- The main plate of a robot's hip, holding two standard servos at right angles. 1,200 a year, for left and right legs.
- Datum: shaft axis of servo A, which stands square to the plate.
- Servo A: case 40 x 20 mm, from y = -10 to 30. Its ears lie against the underside, with holes on 48 x 10 mm centred at (0, 10).
- Servo B: the 20 mm wide end of its case bears on the underside, centred at x = 22. One ear, 18.5 mm along x and 3 mm thick, stands up 7 mm at y = 28.5. This ear must hold B against twisting; moulded ears vary by 0.05 mm.
- M3-tapped posts below at (-14.5, 28.5) and (36.5, 28.5).
- The hip swings ±40° about the datum, past a 5 mm post that stands 30 mm away on the -x side at mid-swing.
- A foam pad presses B upward with 20 N; a snagged foot adds 1.5 N m of bending.

All the interfaces are openings in one flat face, so an L-shaped plate, laser cut from 4.5 mm acrylic, does the job. Turned over, it serves the other side.

Servo A drops into a 41 x 20.5 mm opening with four 3.4 mm holes. The arm of the L carries servo B's ear in a slot of 18.7 x 3.2 mm. The 0.2 mm of play covers the scatter of laser and moulding, so the ear never wedges the acrylic apart. It bears on 3 mm lands at the slot's ends. Between them the slot widens to 3.4 mm, where the laser can pierce, and round reliefs of 0.5 mm radius take the notch out of the corners. The web between slot and servo opening is 1.9 mm.

The edge swells round the post at (-14.5, 28.5), with a 9 mm corner radius. Beside it, the straight edge at x = -18 passes the body post by about 2 mm at 40° of swing. Strength in a snag is to be tested.

The part in CadQuery (millimetres):

```python
"""Hip plate. One servo is bolted into its seat; its arm takes one ear of the other."""

import cadquery as cq

SHEET = 4.5
M3_CLEAR = 3.4
CASE_L = 40
SHAFT_FROM_END = 10
CASE_MID = CASE_L / 2 - SHAFT_FROM_END
EAR_TOP, EAR_T = 29.5, 3
EAR_W = 18.5
EAR_PITCH_L, EAR_PITCH_W = 48, 10
HORN_FACE = 45.5
SEAT_L, SEAT_W, SEAT_CORNER = 41, 20.5, 1  # cut-out for a standard servo
SLOT_PLAY = 0.2  # along and across the squeezed servo's ear
SLOT_L, SLOT_W = EAR_W + SLOT_PLAY, EAR_T + SLOT_PLAY
SLOT_LAND, SLOT_MIDDLE = 3, 3.4  # the ear bears on lands at the slot's ends; between them the slot is wider, for the pierce
SLOT_RELIEF = 0.5  # radius in the slot's corners
HIP_REACH = 22  # swing axis to lift axis
HORN_TO_EAR = HORN_FACE - EAR_TOP
HIP_OFFSET = HORN_TO_EAR + CASE_L - SHAFT_FROM_END  # each horn's face to the other servo's axis
SLOT_AT = HIP_OFFSET - HORN_TO_EAR - EAR_T / 2
HIP_POSTS = ((-14.5, SLOT_AT), (36.5, SLOT_AT))
HIP_HALF, HIP_FOOT = 18, -18.5
ARM_END, ARM_INNER, ARM_OUTER = 41.5, 20, 38.5
HIP_CORNER, HIP_NOOK, LOBE_CORNER = 5, 3, 9
POST_LOBE = ((-20, ARM_OUTER), (-20, 25), (-HIP_HALF, 22))  # the edge swells round the inner post


def servo_seat():
    """Cut-out and 48 x 10 holes for a standard servo, its shaft at the origin and its case along +y."""
    return (
        cq.Workplane("XY", origin=(0, CASE_MID, -SHEET / 2))
        .box(SEAT_W, SEAT_L, SHEET, centered=(True, True, False))
        .edges("|Z")
        .fillet(SEAT_CORNER)
        .rarray(EAR_PITCH_W, EAR_PITCH_L, 2, 2)
        .circle(M3_CLEAR / 2)
        .extrude(SHEET)
    )


def hip_joinery():
    """The slot for the squeezed servo's ear, between the holes for the two posts. Its lands run out in round reliefs."""
    x, y, r = SLOT_L / 2, SLOT_W / 2, SLOT_RELIEF
    slot = (
        cq.Workplane("XY", origin=(HIP_REACH, SLOT_AT, -SHEET / 2))
        .box(SLOT_L - 2 * SLOT_LAND, SLOT_MIDDLE, SHEET, centered=(True, True, False))
        .edges("|Z")
        .fillet(SLOT_RELIEF)
        .moveTo(x, -y)
        .threePointArc((x + r, -y + r), (x, -y + 2 * r))
        .lineTo(x, y - 2 * r)
        .threePointArc((x + r, y - r), (x, y))
        .lineTo(-x, y)
        .threePointArc((-x - r, y - r), (-x, y - 2 * r))
        .lineTo(-x, -y + 2 * r)
        .threePointArc((-x - r, -y + r), (-x, -y))
        .close()
        .extrude(SHEET)
    )
    posts = (
        cq.Workplane("XY", origin=(0, 0, -SHEET / 2))
        .pushPoints(HIP_POSTS)
        .circle(M3_CLEAR / 2)
        .extrude(SHEET)
    )
    return slot.union(posts)


nook = (HIP_HALF, ARM_INNER)
own_radius = [cq.Vector(*nook, 0), cq.Vector(*POST_LOBE[0], 0)]
plate = (
    cq.Workplane("XY", origin=(0, 0, -SHEET / 2))
    .polyline([(-HIP_HALF, HIP_FOOT), (HIP_HALF, HIP_FOOT), nook, (ARM_END, ARM_INNER), (ARM_END, ARM_OUTER), *POST_LOBE])
    .close()
    .extrude(SHEET)
    .edges("|Z")
    .filter(lambda e: all((e.Center() - p).Length > 1 for p in own_radius))
    .fillet(HIP_CORNER)
    .edges("|Z")
    .edges(cq.selectors.NearestToPointSelector((*POST_LOBE[0], 0)))
    .fillet(LOBE_CORNER)
    .edges("|Z")
    .edges(cq.selectors.NearestToPointSelector((*nook, 0)))
    .fillet(HIP_NOOK)
    .cut(servo_seat())
    .cut(hip_joinery())
)

result = plate
```
